This is the joint piece between a robot's boom and its forearm, set by hand and then clamped. x runs from the elbow bolt's axis along the forearm.

- Boom end: ears 28 mm wide, with a friction washer standing 1 mm proud on each side. They are rounded at 11 mm about the bolt, with a nose 11.5 mm ahead of it that must stop the arm when straight. The arm swings 20 degrees down from there.
- M8 bolt, tightened to 12 N m, with 18 mm spring washers outside.
- Forearm: box tube 40 × 20 × 3, starting at x 21, with M4 screw holes in both sides at x 44 and 70, 3 mm below the middle. Its inside varies by a few tenths.
- A camera hood straddles the joint, 41 mm wide inside.
- Moment 12 N m. No play is allowed once clamped.

Clamping without play means that the fork must give a little. I mill it from 6061, 40 mm wide, with 30.2 mm between cheeks 4.9 mm thick. That is 0.1 mm a side over ears and washers. An 11 mm slit runs on from the fork to x 38, so the bolt can close that gap. The cheeks' tips flare by 1 mm to start over the washers.

The fork's floor is at x 12. Its corners are rounded at 2.5 mm, and there it meets the edges of the ears' nose with the arm straight.

A plug, 33.4 × 13.4 mm, goes into the tube as far as x 78. Its 0.3 mm of play a side takes up the tube's tolerance, and must be filled with epoxy behind the slit: the screws have play in the tube's holes, and can't be trusted to keep the plug from rocking. Four M4 threads match the tube's holes. A groove from above lightens the plug.

Beside the slit the plug has two legs of 11.2 × 13.4 mm. Even without the tube's help, 12 N m gives 12,000 / 670 = 18 MPa there.

The model, in FreeCAD:

```python
"""Knuckle. A fork over the boom's ears, with a plug that goes into the forearm."""

import FreeCAD as App
import Part
from FreeCAD import Vector

PITCH = {2.5: 0.45, 3: 0.5, 4: 0.7, 5: 0.8, 6: 1.0}
LEAD_IN = 0.4
ELBOW_HOLE = 8.1
FRICTION_T = 1.5
FRICTION_SEAT = (20.2, 0.5)
EARS_W = 28
ARM_W = 40
ARM_H = 20
ARM_WALL = 3
ARM_X = (21, 209)
CROTCH_X, FORK_PLAY, FORK_FLARE, SLIT_END = 12, 0.1, (7, 1), 38  # the slit lets the bolt close the fork's play
PLUG_END, PLUG_PLAY, GROOVE_W, GROOVE_LOW = 78, 0.3, 11, -3  # the play takes up the tube's tolerance, and is filled with epoxy behind the slit
PLUG_SCREWS = (44, 70)
SIDE_SCREW_Z = -3
SIDE_THREAD = 6.2
Y = Vector(0, 1, 0)


def bore(d, depth, point, normal, lead_in=0):
    hole = Part.makeCylinder(d / 2, depth, point, -normal)
    if lead_in:
        hole = hole.fuse(Part.makeCone(d / 2 + lead_in, d / 2, lead_in, point, -normal))
    return hole


def core_depth(d, depth):
    return depth + 2 * PITCH[d]


def tapped(d, depth, point, normal):
    """A blind thread, with the tap drill running on below it."""
    return bore(d, depth, point, normal).fuse(bore(d - PITCH[d], core_depth(d, depth), point, normal))


ARM_INSIDE, ARM_ROOM = ARM_W - 2 * ARM_WALL, ARM_H - 2 * ARM_WALL
PLUG_W, PLUG_H = ARM_INSIDE - 2 * PLUG_PLAY, ARM_ROOM - 2 * PLUG_PLAY
FORK_W, FORK_R = EARS_W + 2 * (FRICTION_T - FRICTION_SEAT[1] + FORK_PLAY), 2.5


def fork():
    """The room between the cheeks, from above; it widens at their tips."""
    start, flare = FORK_FLARE
    side = [(CROTCH_X, FORK_W / 2), (-start, FORK_W / 2), (start - ARM_H, FORK_W / 2 + 2 * flare), (-ARM_H, FORK_W / 2 + 2 * flare)]
    points = [Vector(x, y, -ARM_H) for x, y in side + [(x, -y) for x, y in side[::-1]]]
    room = Part.Face(Part.makePolygon(points + points[:1])).extrude(Vector(0, 0, 2 * ARM_H))
    corners = [e for e in room.Edges if e.CenterOfMass.x > CROTCH_X - 0.01 and abs(e.CenterOfMass.y) > 1]
    return room.makeFillet(FORK_R, corners)


def slit():
    r = GROOVE_W / 2
    x = SLIT_END - r
    sides = Part.makePolygon([Vector(x, r, -ARM_H), Vector(0, r, -ARM_H), Vector(0, -r, -ARM_H), Vector(x, -r, -ARM_H)])
    end = Part.Arc(Vector(x, -r, -ARM_H), Vector(SLIT_END, 0, -ARM_H), Vector(x, r, -ARM_H)).toShape()
    return Part.Face(Part.Wire(sides.Edges + [end])).extrude(Vector(0, 0, 2 * ARM_H))


r, y = ARM_H / 2, -ARM_W / 2
sides = Part.makePolygon([Vector(0, y, r), Vector(ARM_X[0], y, r), Vector(ARM_X[0], y, -r), Vector(0, y, -r)])
nose = Part.Arc(Vector(0, y, -r), Vector(-r, y, 0), Vector(0, y, r)).toShape()
knuckle = Part.Face(Part.Wire(sides.Edges + [nose])).extrude(Y * ARM_W)

plug = Part.makeBox(PLUG_END - ARM_X[0], PLUG_W, PLUG_H, Vector(ARM_X[0], -PLUG_W / 2, -PLUG_H / 2))
plug = plug.makeChamfer(1, [e for e in plug.Edges if e.CenterOfMass.x > PLUG_END - 0.01 and abs(e.CenterOfMass.y) > 1])
knuckle = knuckle.fuse(plug).removeSplitter()

knuckle = knuckle.cut(fork()).cut(slit())
for j in (-1, 1):
    knuckle = knuckle.cut(bore(ELBOW_HOLE, ARM_W / 2, Vector(0, j * ARM_W / 2, 0), Y * j, LEAD_IN))
# lightening groove
knuckle = knuckle.cut(Part.makeBox(PLUG_END, GROOVE_W, ARM_H, Vector(0, -GROOVE_W / 2, GROOVE_LOW)))
for x in PLUG_SCREWS:
    for j in (-1, 1):
        knuckle = knuckle.cut(tapped(4, SIDE_THREAD, Vector(x, j * PLUG_W / 2, SIDE_SCREW_Z), Y * j))

result = knuckle.removeSplitter()
Part.show(result)
```
